- Foot of the tower that carries a pipetting robot's arm and hood.
- Datum, mm: deck surface z 0; x 0 at the machine's centre; y 0 at the tower's front, y toward the back.
- Deck below: M5 threads at (±150, 48) and (0, 14).
- Two uprights stand on top, each 25 x 60, x 224 to 249 either side, y 0 to 60. Their M5 threads open downward at x ±236.5, y 10 and 42.
- A 10 mm thick beam lies against the rear, y 60, with M5 screws pointing forward at x 0 and ±120, z 12.5.
- A flat trim strip covers the front.
- Room: 500 wide between the housing's sides; pulleys turn 39 above the deck.
- Load: a 40 N push on the open hood, 772 above the deck, 31 N·m in either direction.
- Indoor laboratory; 300 a year.

The sill joins uprights, deck and beam, and its screws come from three sides. A solid aluminium bar, milled from both faces, cross-drilled in a jig and anodised, does this without brackets.

It is 498 mm long and 60 mm deep, so both uprights stand on it fully. The height is 25 mm. The upright screws enter from below, in counterbores 10 mm deep, and still have 15 mm of metal under their heads. The deck screws enter from above and sink below the surface. The uprights are therefore fixed first, and the tower then goes onto the deck as one unit.

The worst case is tipping backward about the rear edge. The single front screw has a lever of 46 mm, so it carries at most 31,000 / 46 = 670 N, or 47 MPa in an M5 thread. The 25 mm height also stays 14 mm below the pulleys.

The model, in build123d:

```python
"""Sill, in the machine's coordinates: z 0 is the bench and y 0 the housing's front, so the brief's datum lies at (0, 420, 96)."""

import math
from collections import namedtuple
from build123d import *

UP, DOWN, LEFT, RIGHT, FRONT, BACK = (0, 0, 1), (0, 0, -1), (-1, 0, 0), (1, 0, 0), (0, -1, 0), (0, 1, 0)
BOTH = (-1, 1)
CUT = Mode.SUBTRACT
STANDING = (Align.CENTER, Align.CENTER, Align.MIN)
DEPTH = 630
HEIGHT = 450
FLOOR_Z = (43, 46)
LEDGE_Z = 88
DECK_Z = 96
WALL_Y = 418
FRAME_HALF = 249
SHEET = 1.5
PILLAR_X = 236
PILLARS = [(s * PILLAR_X, y) for s in BOTH for y in (83, 245, 407, 605)] + [(x, 56) for x in (-141, 0, 141)]
CHEEK_LUGS = (120, 520)
BEZEL_LUGS = [(s * 150, 20) for s in BOTH]
CHEEK_BOSSES = [(450, 285), (450, 345)]
FRAME_Y = (420, 480)
OPENING_HALF = 224
SILL_Z = 121
UPRIGHT_X = (OPENING_HALF + FRAME_HALF) / 2
X_BEAM_Y = (480, 490)
SBS = (127.76, 85.48)
NEST = (128.4, 86.2)
NEST_PITCH = 97.5
RAIL_Y0 = 107
RAIL_H = 10
SPINE_HALF = 5
SIDE_RAIL_W = 13
NEST_YS = [RAIL_Y0 + (k + 0.5) * NEST_PITCH for k in range(3)]
TAB_YS = [RAIL_Y0 + k * NEST_PITCH for k in range(4)]
WARE_X, SIDE_RAIL_X = SPINE_HALF + SBS[0] / 2, SPINE_HALF + NEST[0]
WARE_YS = [y - (NEST[1] - SBS[1]) / 2 for y in NEST_YS]  # two clips press the ware against the middle rail and the front tabs
CLIP_PAD = (31, 37)
CLIP_POCKET = 4.25
CLIP_Z = 3.5
CLIP_HOLE = 4
CLIP_RISE = CLIP_POCKET + NEST[0] - SBS[0]
POST, POST_PITCH = (17, 6.5), 11
Guide = namedtuple("Guide", "length width rail_h pitch hole head sink height gap block_w block_l along across thread deep")
X_GUIDE = Guide(444, 20, 17.5, 60, 6, 9.5, 8.5, 30, 4.6, 44, 92.2, 50, 32, 5, 6)
Y_GUIDE = Guide(340, 15, 10, 40, 3.5, 6, 4.5, 16, 4, 32, 58.8, 25, 25, 3, 4)
Z_GUIDE = Guide(118, 9, 6.5, 20, 3.5, 6, 3.5, 10, 2, 20, 39.9, 16, 15, 3, 3)
Motor = namedtuple("Motor", "side length pitch thread deep shaft reach pilot")
X_MOTOR, Y_MOTOR = Motor(56.4, 56, 47.14, 5.1, 5, 6.35, 21, 38.1), Motor(42.3, 34, 31, 3, 4.5, 5, 24, 22)  # NEMA 23, NEMA 17
Z_MOTOR, PUMP_MOTOR = Motor(42.3, 34, 31, 3, 4.5, 8, 100, 22), Motor(28, 32, 23, 2.5, 2.5, 5, 43, 22)  # NEMA 17, NEMA 11
Y_TRAVEL = (-264, 1)
Z_TRAVEL = (-72, 2.5)
BELT_PITCH = 2
X_TEETH = 50
Y_TEETH = 20
X_PULLEYS, X_BELT_Y, X_BELT_Z, X_RAIL_Z = (-202, 188), 468.5, 154, 197
Y_PULLEYS, Y_BELT_X, Y_BELT_Z, Y_RAIL_Z = (76, 520), -5.4, 234, 198
X_PITCH_R, Y_PITCH_R = [teeth * BELT_PITCH / math.tau for teeth in (X_TEETH, Y_TEETH)]
JAW_TOP = 0.2
JAW_SCREW_Z = -5
CAP_SCREW_Y = 7.2
CAP_T = 2
IDLER_PLATE_AT, IDLER_PITCH = (192, 150), 50
IDLER_PLATE_T = 5
ARM_X = -100.5
ARM_T = 25
ARM_Z = (177, 254)
WEB = 6
ARM_COVER_X = (-13.5, ARM_T + SHEET)
X_PLATE_Y, X_BLOCK_X = (440, 450), -33
LOOP_Y = 560
SADDLE_H = 13
SADDLE_PITCH = 20
ARM_SADDLE = (212, 210)
TIP_X, TIP_Y = -170, 383
PLATE_X = (47.5, 53.5)
PLATE_Z = (178, 330)
BRACKET_T = 6
HEAD_X = (-30, 116)
HEAD_Y = (-38, 29)
HEAD_SCREW_Z = 287
SLIDE_X, SLIDE_HALF, SLIDE_WALL, SHELF_Z, INSULATOR_Z, Z_BLOCK_Z, Z_RAIL_Z = (-25, 37.5), 15, 5.5, (313, 321), (244, 266), 293, 258
Z_SCREW_X = 25
PUMP_X = -11
FLANGE_T = 6
GLAND_T = 2.2
HEEL_TOP = 276
FLANGE_Z = INSULATOR_Z[1] + FLANGE_T
BRIDGE_X, BRIDGE_Y, BRIDGE_Z = 96, (-24, -9), 293
LEVEL_AT = (3, 283)
LEVEL_HOLES = [(-23, -34), (17, -34), (4, 34)]
SPACER = 8
HOOD_BAR_Z = 438
PIVOT = Vector(0, 422, 443)
OPEN_ANGLE = 90
HINGE_X = 201
LEAF_T = 3
LEAF_Y = (374, 406)
LEAF_Z = HOOD_BAR_Z - LEAF_T
BRACKET_X = 155.5
UV_Y = 250
UV_HALF = 144.2
HOOD = Pos(PIVOT) * Rot(X=-OPEN_ANGLE) * Pos(-PIVOT)
STRUT_X = 247
STRUT_FOOT = Vector(0, 408, 380)
STRUT_L = 365
STRUT_SLOPE = 43
STUD_RISE = 7
STRUT_WAY = Vector(0, -1, 0).rotate(Axis.X, -STRUT_SLOPE)
STRUT_HEAD = STRUT_FOOT + STRUT_WAY * STRUT_L
DISC_AT = (HOOD.inverse() * Pos(STRUT_HEAD)).position
DISC_HOLES = [Vector(24, 0).rotate(Axis.Z, a) for a in (90, 210, 330)]
MAIN_AT = (-110, 340)
STANDOFF = 10
MAIN_HOLES = [(x, s * 50) for x in (-80, 0, 80) for s in BOTH]
SUPPLY_AT = (110, 170)
FAN_AT = (90, 375)
BALLAST_AT = (-60, 200)
RING_T, TOOTHED_T = 0.8, {3: 0.4, 4: 0.5}  # ring terminals, and the serrated washers that bite through paint and anodising
FAN_HOLES = [(s * 29, s * 29) for s in BOTH]
DUCT = 110
LOOP_CLIP = (4.2, 1)
CLIP_REACH = 9
LOOP_CLIPS = [Pos(x, LOOP_Y - CLIP_REACH, z) for x, z in ((WEB / 2, ARM_Z[1]), (20, DECK_Z))]


def grid(a, b, du, dv):
    """The corners of a hole pattern du x dv about (a, b)."""
    return [(a + s * du / 2, b + t * dv / 2) for s in BOTH for t in BOTH]


def rail_holes(guide, middle):
    count = int((guide.length - 10) // guide.pitch) + 1
    return [middle + (k - (count - 1) / 2) * guide.pitch for k in range(count)]


Y_STOP = TIP_Y + Y_TRAVEL[0] - Y_GUIDE.block_l / 2
Y_RAIL_Y = Y_STOP + Y_GUIDE.length / 2
X_RUN_Z, Y_RUN_Z = X_BELT_Z + X_PITCH_R, Y_BELT_Z + Y_PITCH_R
Y_RUN_X = ARM_X + Y_BELT_X - TIP_X
PLATE_MID, SLIDE_FACE = sum(PLATE_X) / 2, SLIDE_X[1] - SLIDE_WALL
REAR_CLIPS = [Pos(s * WARE_X + sum(CLIP_PAD) / 2, y + SBS[1] / 2 + CLIP_RISE, DECK_Z + CLIP_Z) * Rot(Z=180) for s in BOTH for y in WARE_YS]
POSTS = [place * Pos(CLIP_HOLE, -POST[1] / 2, -CLIP_Z) for place in REAR_CLIPS]
CAP, BUTTON, SUNK = "ISO4762", "ISO7380", "ISO10642"
PITCH = {2.5: 0.45, 3: 0.5, 4: 0.7, 5: 0.8}
CLEARANCE = {2.5: 2.9, 3: 3.4, 4: 4.5, 5: 5.5}
CAP_HEAD = {2.5: 4.5, 3: 5.5, 4: 7, 5: 8.5}
Screws = namedtuple("Screws", "kind d length way seats")
SCREWS = {
    "Deck screw": Screws(SUNK, 3, 16, UP, [(x, y, DECK_Z) for x, y in PILLARS]),
    "Floor screw": Screws(BUTTON, 3, 10, DOWN, [(x, y, FLOOR_Z[0]) for x, y in PILLARS]),
    "Shell screw": Screws(BUTTON, 4, 10, DOWN, [(x, y, FLOOR_Z[0]) for x, y in BEZEL_LUGS + [(s * PILLAR_X, y) for s in BOTH for y in CHEEK_LUGS]]),
    "Sill screw": Screws(CAP, 5, 25, UP, [(x, y, SILL_Z - 7.5) for x, y in ((-150, 468), (0, 434), (150, 468))]),
    "Upright screw": Screws(CAP, 5, 25, DOWN, [(x, y, DECK_Z + 10) for x, y in grid(0, 446, 2 * UPRIGHT_X, 32)]),
    "Beam screw": Screws(CAP, 5, 20, BACK, [(x, X_BEAM_Y[1], z) for x, z in grid(0, 170, 2 * UPRIGHT_X, 64) + [(x, 108.5) for x in (-120, 0, 120)]]),
    "Hinge bar screw": Screws(CAP, 5, 25, RIGHT, [(FRAME_HALF - 5, y, 427) for y in (429, 446)]),
    "Lug screw": Screws(CAP, 5, 16, LEFT, [(OPENING_HALF, y, STRUT_FOOT.Z) for y in (436, 462)]),
    "Cheek screw": Screws(CAP, 5, 25, LEFT, [(OPENING_HALF + 10, y, z) for y, z in CHEEK_BOSSES]),
    "Wall screw": Screws(BUTTON, 3, 8, FRONT, [(x, WALL_Y - TOOTHED_T[3], z) for x, z in grid(0, 362.5, 2 * UPRIGHT_X + 2, 91)]),
    "Top screw": Screws(BUTTON, 3, 8, UP, [(x, y, HEIGHT + TOOTHED_T[3]) for x, y in grid(0, 507, 330, 150)]),
    "Back screw": Screws(BUTTON, 3, 10, BACK, [(x, DEPTH, LEDGE_Z + 4) for x in (-200, 0, 200)]),
    "Rail screw": Screws(SUNK, 3, 16, UP, [(s * (SIDE_RAIL_X + SIDE_RAIL_W / 2), y, DECK_Z + RAIL_H) for s in (-1, 0, 1) for y in TAB_YS]),
    "Post screw": Screws(CAP, 3, 14, DOWN, [(post.position.X + s * POST_PITCH / 2, post.position.Y, LEDGE_Z) for post in POSTS for s in BOTH]),
    "Deck clip screw": Screws(BUTTON, 3, 8, UP, [LOOP_CLIPS[1].position + (0, 0, 2 * LOOP_CLIP[1])]),
    "Deck earth screw": Screws(CAP, 4, 8, UP, [(200, 560, DECK_Z + TOOTHED_T[4] + RING_T)]),
    "Frame earth screw": Screws(CAP, 4, 20, BACK, [(UPRIGHT_X, X_BEAM_Y[1] + TOOTHED_T[4] + RING_T, 185)]),
    "X rail screw": Screws(CAP, 5, 16, FRONT, [(x, X_BEAM_Y[0] - X_GUIDE.rail_h + X_GUIDE.sink, X_RAIL_Z) for x in rail_holes(X_GUIDE, 0)]),
    "X motor screw": Screws(CAP, 4, 12, BACK, [(x, X_BEAM_Y[1] + X_MOTOR.deep, z) for x, z in grid(X_PULLEYS[0], X_BELT_Z, X_MOTOR.pitch, X_MOTOR.pitch)]),
    "Idler plate screw": Screws(CAP, 4, 12, BACK, [(x, X_BEAM_Y[1] + IDLER_PLATE_T, z) for x, z in grid(*IDLER_PLATE_AT, IDLER_PITCH, IDLER_PITCH)]),
    "Supply screw": Screws(BUTTON, 3, 6, BACK, [(x, DEPTH, z) for x, z in grid(*SUPPLY_AT, 77, 105)]),
    "Ballast screw": Screws(BUTTON, 3, 6, BACK, [(BALLAST_AT[0] + s * 40, DEPTH, BALLAST_AT[1]) for s in BOTH]),
    "Fan screw": Screws(CAP, 4, 40, BACK, [(FAN_AT[0] + x, DEPTH, FAN_AT[1] + z) for x, z in FAN_HOLES]),
    "Duct screw": Screws(BUTTON, 4, 8, BACK, [(x, DEPTH, z) for x, z in grid(*FAN_AT, DUCT + 16, 88)]),
    "Guard screw": Screws(BUTTON, 4, 8, BACK, [(x, DEPTH, z) for x, z in ((112, 299), (220, 228), (220, 364))]),
    "Board screw": Screws(BUTTON, 3, 6, FRONT, [(MAIN_AT[0] + x, DEPTH - STANDOFF - 1.6, MAIN_AT[1] + z) for x, z in MAIN_HOLES]),
    # on the arm
    "X block screw": Screws(CAP, 5, 10, FRONT, [(x, X_PLATE_Y[1] - 5, z) for x, z in grid(X_BLOCK_X, X_RAIL_Z, X_GUIDE.along, X_GUIDE.across)]),
    "Arm screw": Screws(CAP, 5, 16, BACK, [(ARM_T / 2, X_PLATE_Y[1] - 5.5, z) for z in (185, 212)]),
    "X jaw screw": Screws(CAP, 3, 16, FRONT, [(X_BLOCK_X + s * 7.5, X_PLATE_Y[0], X_RUN_Z + JAW_SCREW_Z) for s in BOTH]),
    "X clamp screw": Screws(BUTTON, 3, 8, UP, [(X_BLOCK_X + s * 3.2, X_BELT_Y - CAP_SCREW_Y, X_RUN_Z + JAW_TOP + CAP_T) for s in BOTH]),
    "Y rail screw": Screws(CAP, 3, 12, LEFT, [(Y_GUIDE.sink - Y_GUIDE.rail_h, y, Y_RAIL_Z) for y in rail_holes(Y_GUIDE, Y_RAIL_Y)]),
    "Y motor screw": Screws(CAP, 3, 10, LEFT, [(0, y, z) for y, z in grid(Y_PULLEYS[1], Y_BELT_Z, Y_MOTOR.pitch, Y_MOTOR.pitch)]),
    "Y stop screw": Screws(CAP, 5, 10, LEFT, [(0, TIP_Y + Y_TRAVEL[1] + (Y_GUIDE.block_l + CAP_HEAD[5]) / 2, 185)]),
    "End cap screw": Screws(CAP, 3, 12, LEFT, [(-6, 76, Y_RAIL_Z + s * 10) for s in BOTH]),
    "Arm cover screw": Screws(BUTTON, 4, 8, RIGHT, [(ARM_COVER_X[1], y, 197) for y in (88, 148, 390)]),
    "Arm saddle screw": Screws(CAP, 3, 20, RIGHT, [(ARM_COVER_X[1] + SADDLE_H, ARM_SADDLE[0], ARM_SADDLE[1] + s * SADDLE_PITCH / 2) for s in BOTH]),
    "Cable clip screw": Screws(BUTTON, 3, 8, UP, [LOOP_CLIPS[0].position + (0, 0, 2 * LOOP_CLIP[1])]),
    # on the head
    "Y block screw": Screws(CAP, 3, 6, LEFT, [(PLATE_X[0] + 3.2, y, z) for y, z in grid(0, Y_RAIL_Z, Y_GUIDE.along, Y_GUIDE.across)]),
    "Y jaw screw": Screws(CAP, 3, 8, LEFT, [(PLATE_X[0] + 3.2, s * 7.5, Y_RUN_Z + JAW_SCREW_Z) for s in BOTH]),
    "Y clamp screw": Screws(BUTTON, 3, 8, UP, [(Y_RUN_X - CAP_SCREW_Y, s * 3.2, Y_RUN_Z + JAW_TOP + CAP_T) for s in BOTH]),
    "Z rail screw": Screws(CAP, 3, 8, LEFT, [(PLATE_X[0] - Z_GUIDE.rail_h + Z_GUIDE.sink, 0, z) for z in rail_holes(Z_GUIDE, Z_RAIL_Z)]),
    "Z stop screw": Screws(CAP, 3, 5, LEFT, [(PLATE_X[0], 8, Z_BLOCK_Z + Z_TRAVEL[0] - (Z_GUIDE.block_l + CAP_HEAD[3]) / 2)]),
    "Z block screw": Screws(CAP, 3, 8, LEFT, [(SLIDE_FACE, y, z) for y, z in grid(0, Z_BLOCK_Z, Z_GUIDE.across, Z_GUIDE.along)]),
    "Bracket screw": Screws(CAP, 3, 12, UP, [(PLATE_MID, s * 12, PLATE_Z[1] + BRACKET_T) for s in BOTH]),
    "Z motor screw": Screws(CAP, 3, 10, DOWN, [(x, y, PLATE_Z[1]) for x, y in grid(Z_SCREW_X, 0, Z_MOTOR.pitch, Z_MOTOR.pitch)]),
    "Z nut screw": Screws(CAP, 3, 10, UP, [(Z_SCREW_X, s * 8, SHELF_Z[1] + 3.5) for s in BOTH]),
    "Pump motor screw": Screws(CAP, 2.5, 10, DOWN, [(x, y, SHELF_Z[0]) for x, y in grid(PUMP_X, 0, PUMP_MOTOR.pitch, PUMP_MOTOR.pitch)]),
    "Insulator screw": Screws(CAP, 3, 16, RIGHT, [(SLIDE_X[1], s * 10, (INSULATOR_Z[0] + HEEL_TOP) / 2) for s in BOTH]),
    "Gland screw": Screws(CAP, 3, 16, UP, [(0, s * 7, FLANGE_Z + GLAND_T + RING_T) for s in BOTH]),
    "Level board screw": Screws(CAP, 3, 16, FRONT, [(LEVEL_AT[0] + x, -SLIDE_HALF - SPACER - 1.6, LEVEL_AT[1] + z) for x, z in LEVEL_HOLES]),
    "Bridge screw": Screws(CAP, 3, 12, LEFT, [(PLATE_X[0], -14, BRIDGE_Z + s * 8) for s in BOTH]),
    "Head saddle screw": Screws(CAP, 3, 20, RIGHT, [(BRIDGE_X + SADDLE_H, sum(BRIDGE_Y) / 2, BRIDGE_Z + s * SADDLE_PITCH / 2) for s in BOTH]),
    "Head front screw": Screws(BUTTON, 3, 8, FRONT, [(PLATE_MID, HEAD_Y[0], HEAD_SCREW_Z)]),
    "Head side screw": Screws(BUTTON, 3, 8, LEFT, [(HEAD_X[0], 22, PLATE_Z[1] + BRACKET_T / 2)]),
    # on the hood
    "Hinge screw": Screws(CAP, 4, 10, DOWN, [(x, y, LEAF_Z - 0.8) for s in BOTH for x, y in grid(s * HINGE_X, sum(LEAF_Y) / 2, 22, 19)]),
    "Lamp bracket screw": Screws(CAP, 4, 10, DOWN, [(x, y, LEAF_Z - 0.8) for s in BOTH for x, y in grid(s * BRACKET_X, sum(LEAF_Y) / 2, 36, 19)]),
    "Tray screw": Screws(BUTTON, 3, 6, DOWN, [(x, y, LEAF_Z - SHEET) for x, y in grid(0, UV_Y, 346, 24)]),
    "Lampholder screw": Screws(BUTTON, 3, 10, UP, [(s * (UV_HALF + 5), UV_Y, HOOD_BAR_Z) for s in BOTH]),
    "Disc screw": Screws(BUTTON, 4, 12, LEFT, [(STRUT_X + STUD_RISE, DISC_AT.Y + p.X, DISC_AT.Z + p.Y) for p in DISC_HOLES]),
}
MIRRORED = ("Hinge bar screw", "Lug screw", "Cheek screw", "Disc screw")  # listed for the right side, fitted on both


def facing(at, way, x=None):
    """A place whose z axis points along way."""
    return Location(Plane(at, x_dir=x, z_dir=way))


def seats(name):
    row = SCREWS[name]
    return [facing((s * x, y, z), (s * row.way[0], *row.way[1:])) for s in (BOTH if name in MIRRORED else [1]) for x, y, z in row.seats]


def around(half, middle=0):
    return middle - half, middle + half


def block(x, y, z, mode=Mode.ADD):
    with Locations((min(x), min(y), min(z))):
        Box(*[max(span) - min(span) for span in (x, y, z)], align=Align.MIN, mode=mode)


def rod(d, z0, z1, mode=Mode.ADD):
    with Locations((0, 0, z0)):
        Cylinder(d / 2, z1 - z0, align=STANDING, mode=mode)


def thread_hole(d, depth):
    rod(d, -depth, 0, CUT)
    rod(d - PITCH[d], -depth - 2 * PITCH[d], 0, CUT)


def tapped(*names, through=False):
    for name in names:
        row = SCREWS[name]
        with Locations(*seats(name)):
            thread_hole(row.d, row.length + (8 if through else 2 * PITCH[row.d]))


def clearance(*names, counterbore=False):
    for name in names:
        row = SCREWS[name]
        with Locations(*seats(name)):
            rod(CLEARANCE[row.d], -row.length, 0, CUT)
            if counterbore:
                rod(CAP_HEAD[row.d] + 1, 0, 12, CUT)
            if row.kind == SUNK:
                CounterSinkHole(CLEARANCE[row.d] / 2, 1.15 * row.d, row.d, 90)


with BuildPart() as sill:
    block(around(FRAME_HALF), FRAME_Y, (DECK_Z, SILL_Z))
    clearance("Sill screw", "Upright screw", counterbore=True)
    tapped("Beam screw")

result = sill.part
```
